Close the gear chamber of a 200 kg chain hoist and carry the outer ends of two shafts. Positions are (rearward, up) in mm from the load chain at motor-axis height; depths run outward from the joint face.

- Pinion shaft (-83.75, 0): 6202 bearing, 35 x 11, depth 0 to 11; up to 1.3 kN. Behind it a 15 x 26 x 7 lip seal keeps grease off an angle sensor.
- Sensor board, 26 wide and 46 high, centred on that shaft at depth 24; M3 screws 18.5 above and below.
- Intermediate shaft (-38.38, -8): 6201 bearing, 32 x 10, depth 3.6 to 13.6; up to 3 kN.
- Both shafts need 0.25 end play.
- Interface board at depth 24; M3 at (-27 and 79, ±35).
- Housing: M6 threads at (71, ±47), (-30, 47), (-92, 34), (-113, -14), (-76, -47); 6 mm dowels at (87, 0), (-62, 42). The gasket between it and the joint face is 0.4 thick when squeezed.

The cover leaves 117 of height, centred. 600 a year.

Two bearing seats must line up with seats in the housing, so everything that places them is cut from one face. At 600 a year a sand casting in A356 gives the bosses without a costly die. It is cast with the joint face down. Seats, dowel hole and slot are then machined in one set-up.

The plate is 10 mm thick. Bosses rise from it only where depth is needed: round both bearings and under the boards. The 6202 seat is 11.25 deep and the 6201 seat 13.85, which leaves the 0.25 mm of play. The 6201 boss stays closed, so that shaft needs no seal. The pinion's boss is bored through, for the seal and so that the sensor faces the shaft's end.

One dowel has a reamed 6 mm hole. The other stands in a 7 x 6.02 slot that points at the first, so the dowels' distance may scatter without the lid turning. Top and bottom edges are milled to 115 mm to pass the cover.

The model, in FreeCAD:

```python
"""Gear lid.

The origin is on the load chain at the height of the motor axis; y runs rearward and z up.
The joint face lies at x = -77.4 and looks toward +x, so depths run from there toward -x.
"""

import math
import FreeCAD as App
import Part
from FreeCAD import Vector

POINT = 0.3  # height of a 118 degree drill's point, in diameters
LEAD_IN = 0.5


def pitch_radius(module, count):
    """The pitch radius of helical teeth; the module is the normal one."""
    return module * count / 2 / math.cos(math.radians(HELIX))


def polar(radius, angle, centre=(0, 0)):
    return centre[0] + radius * math.cos(math.radians(angle)), centre[1] + radius * math.sin(math.radians(angle))


def grid(us, vs):
    return [(u, v) for u in us for v in vs]


SLIP = 0.02  # the clearance of the second dowel across its slot
END_FLOAT = 0.25
GASKET_GAP = 0.4
DRAFT_IN = 1.5
B6202 = (15, 35, 11)
B6201 = (12, 32, 10)
PINION_SEAL = (15, 26, 7)
HELIX = 15
HOUSING_LEFT = -77
LID_FACE = HOUSING_LEFT - GASKET_GAP
PINION = pitch_radius(1, 17)
FIRST_GEAR = pitch_radius(1, 72)
SECOND_PINION = pitch_radius(1.5, 16)
OUTPUT_GEAR = pitch_radius(1.5, 65)
MIDDLE_DROP = 8
WHEEL_AXIS = (24, 0)  # y, z
MIDDLE_AXIS = (WHEEL_AXIS[0] - math.sqrt((SECOND_PINION + OUTPUT_GEAR) ** 2 - MIDDLE_DROP ** 2), -MIDDLE_DROP)
MOTOR_AXIS = (MIDDLE_AXIS[0] - math.sqrt((PINION + FIRST_GEAR) ** 2 - MIDDLE_DROP ** 2), 0)
MIDDLE_TAIL = -91
FRONT = -149
BACK = 147
LID_SCREWS = [(71, -47), (71, 47), (-30, 47), (-92, 34), (-113, -14), (-76, -47)]
LID_DOWELS = [(87, 0), (-62, 42)]
LID, LID_BOSS_FACE, LID_HALF = 10, -101.4, 57.5  # its top and bottom edges are milled to pass the cover's mouth
LID_OUTLINE = [(*LID_SCREWS[0], 12), (*LID_DOWELS[0], 9), (*LID_SCREWS[1], 12), (*LID_SCREWS[2], 12),
               (*LID_SCREWS[3], 9), (*LID_SCREWS[4], 9), (*LID_SCREWS[5], 12)]
INTERFACE_AT = (26, 0)
INTERFACE_HOLES = grid((-53, 53), (-35, 35))
ENCODER_HOLES = [(-18.5, 0), (18.5, 0)]
LID_POSTS = [(INTERFACE_AT[0] + y, INTERFACE_AT[1] + z) for y, z in INTERFACE_HOLES]
# y, z, radius, face, turn of the cone's seam from +z; where bosses meet, the seam lies inside the other boss
LID_BOSSES = [(*MOTOR_AXIS, 24.5, LID_BOSS_FACE, -90), (*MIDDLE_AXIS, 26, -98, 90),
              *((*p, 5.5, LID_BOSS_FACE, turn) for p, turn in zip(LID_POSTS, (0, -90, -90, -90)))]
LID_MIDDLE_SEAT = [(B6201[1], LID_FACE - MIDDLE_TAIL + END_FLOAT), (26, 15)]  # diameter, depth
LID_PINION_SEAT = [(B6202[1], B6202[2] + END_FLOAT), (PINION_SEAL[1], 19), (18, LID_FACE - LID_BOSS_FACE)]
LID_RECESS = [(28, 2.5)]  # for the underside of the encoder board
LID_SLOT = (7, 6 + SLIP)  # length, width: the second dowel stands in a slot that points at the first, so their distance may scatter
LID_BOARD_HOLES = LID_POSTS + [(MOTOR_AXIS[0], u) for u, _ in ENCODER_HOLES]


def hull(circles, x, grow=0.0):
    """The wire at x round circles (y, z, radius), which are listed anticlockwise."""
    pairs = list(zip(circles, circles[1:] + circles[:1]))
    sides = [math.degrees(math.atan2(b[1] - a[1], b[0] - a[0])
                          - math.acos((a[2] - b[2]) / math.hypot(b[0] - a[0], b[1] - a[1]))) for a, b in pairs]
    edges = []
    for k, (a, b) in enumerate(pairs):
        sweep = (sides[k] - sides[k - 1]) % 360
        arc = [Vector(x, *polar(a[2] + grow, sides[k - 1] + sweep * f, a)) for f in (0, 0.5, 1)]
        edges.append(Part.Arc(*arc).toShape())
        edges.append(Part.LineSegment(arc[2], Vector(x, *polar(b[2] + grow, sides[k], b))).toShape())
    return Part.Wire(edges)


def turned(profile, way, x, at):
    """A tool turned from (diameter, depth), which enters the face at x that looks toward `way` (1 or -1) along x."""
    points = [Vector(x - way * depth, at[0] + d / 2, at[1]) for d, depth in profile]
    face = Part.Face(Part.makePolygon(points + points[:1]))
    return face.revolve(Vector(x, *at), Vector(1, 0, 0), 360)


def seat(steps, way, x, at):
    """A stepped bore: (diameter, depth) from the mouth down."""
    profile, top = [(0, 0), (steps[0][0] + 2 * LEAD_IN, 0)], LEAD_IN
    for d, depth in steps:
        profile += [(d, top), (d, depth)]
        top = depth
    return turned(profile + [(0, top)], way, x, at)


def lid_casting():
    """The lid before boring."""
    slope = math.tan(math.radians(DRAFT_IN))
    back = LID_FACE - LID
    lid = Part.makeLoft([hull(LID_OUTLINE, LID_FACE), hull(LID_OUTLINE, back, -LID * slope)], True, True)
    lid = lid.makeFillet(1.5, min(lid.Faces, key=lambda f: f.CenterOfMass.x).Edges)
    for y, z, r, face, turn in LID_BOSSES:
        height = back - face
        boss = Part.makeCone(r - height * slope, r, height, Vector(face, y, z), Vector(1, 0, 0))
        boss.rotate(Vector(face, y, z), Vector(1, 0, 0), turn)
        lid = lid.fuse(boss).removeSplitter()
    # the feet of the bosses
    floor = max([f for f in lid.Faces if abs(f.CenterOfMass.x - back) < 0.01], key=lambda f: f.Area)
    rim = floor.OuterWire
    return lid.makeFillet(2, [e for w in floor.Wires if not w.isSame(rim) for e in w.Edges])


def lid_slot():
    first, second = LID_DOWELS
    angle = math.degrees(math.atan2(first[1] - second[1], first[0] - second[0]))
    length, width = LID_SLOT
    ends = [(*polar(u, angle, second), width / 2) for u in ((length - width) / 2, (width - length) / 2)]
    return Part.Face(hull(ends, LID_FACE)).extrude(Vector(-LID, 0, 0))


lid = lid_casting()
lid = lid.common(Part.makeBox(LID_FACE - LID_BOSS_FACE, BACK - FRONT, 2 * LID_HALF, Vector(LID_BOSS_FACE, FRONT, -LID_HALF)))

tools = [
    seat(LID_MIDDLE_SEAT, 1, LID_FACE, MIDDLE_AXIS),
    seat(LID_PINION_SEAT, 1, LID_FACE, MOTOR_AXIS),
    seat(LID_RECESS, -1, LID_BOSS_FACE, MOTOR_AXIS),
]
# screw holes with counterbores
screw_hole = [(0, 0), (12, 0), (12, 1.5), (6.6, 1.5), (6.6, LID), (0, LID)]
tools += [turned(screw_hole, -1, LID_FACE - LID, p) for p in LID_SCREWS]
# reamed hole for the first dowel
tools.append(turned([(0, 0), (6, 0), (6, LID), (0, LID)], 1, LID_FACE, LID_DOWELS[0]))
# M3, tapped 8 deep
board_hole = [(0, 0), (3, 0), (3, 8), (2.5, 8), (2.5, 10.5), (0, 10.5 + POINT * 2.5)]
tools += [turned(board_hole, -1, LID_BOSS_FACE, p) for p in LID_BOARD_HOLES]
tools.append(lid_slot())

for tool in tools:
    lid = lid.cut(tool)

result = lid.removeSplitter()
Part.show(result)
```
